Wet, dirty air rises from a moving scrubbing head into a removable tank, and the joint at the deck must stay tight under suction. All parts share one vertical axis; heights are above the floor.

The head's tube is 34 mm outside. Its top is at 158 with the head raised and 140 at its lowest, and it shifts 0.6 mm sideways on the way. The deck is steel, 2.3 mm thick, underside at 150, with a 41 mm hole. The tank's flat underside is at 163, with a 34 mm opening; the tank slides off horizontally and comes back every day. Detergent and grit pass through. Make 600 a year, to be fitted without tools.

One joint has to slide and the other has to be wiped across daily, so I give a single rubber sleeve two different lips. EPDM stands up to water and detergent and is pressed in a simple round mould.

The lower lip, at 131 to 132.6, has a bore 0.8 mm smaller than the tube and grips it all the way: even lowered, the tube still reaches 7 mm above it. Over the rest of its length the bore is 37 mm, so the 0.6 mm shift never makes the tube rub.

The upper lip flares outward and stands at 164, 1 mm higher than the tank's underside. The tank bends it down as it slides in, and the outside air pushes it up against the tank when suction starts.

A 51 mm flange rests on the deck and a small bead snaps out below it, so the sleeve is simply pushed in from above.

The model, in CadQuery:

```python
"""Duct sleeve. The chimney slides in the lower lip; the waste tank bends the upper one down, and suction presses both on."""

import cadquery as cq

SHEET = 2.28
DECK_Z = 150
DECK_TOP = DECK_Z + SHEET
CHIMNEY_D = 34
SLEEVE_D, SLEEVE_BOTTOM = 41, 131
WASTE_Z = (163, 294)


def turned(corners):
    """A body of revolution about z from its (radius, z) outline."""
    return cq.Workplane("XZ").polyline(corners).close().revolve(360, (0, 0, 0), (0, 1, 0))


r, bore, top = SLEEVE_D / 2, CHIMNEY_D / 2 + 1.5, WASTE_Z[0] + 1
sleeve = turned([
    (bore - 1.9, SLEEVE_BOTTOM), (r - 0.5, SLEEVE_BOTTOM), (r, DECK_Z - 3), (r + 0.7, DECK_Z), (r, DECK_Z),
    (r, DECK_TOP), (r + 5, DECK_TOP), (r + 5, DECK_TOP + 2.5), (r + 1, DECK_TOP + 3),
    (r + 0.5, top - 4), (r + 3, top - 0.7), (r + 2.3, top), (bore, top - 4.5),
    (bore, SLEEVE_BOTTOM + 1.6), (bore - 1.9, SLEEVE_BOTTOM + 1),
])

result = sleeve
```
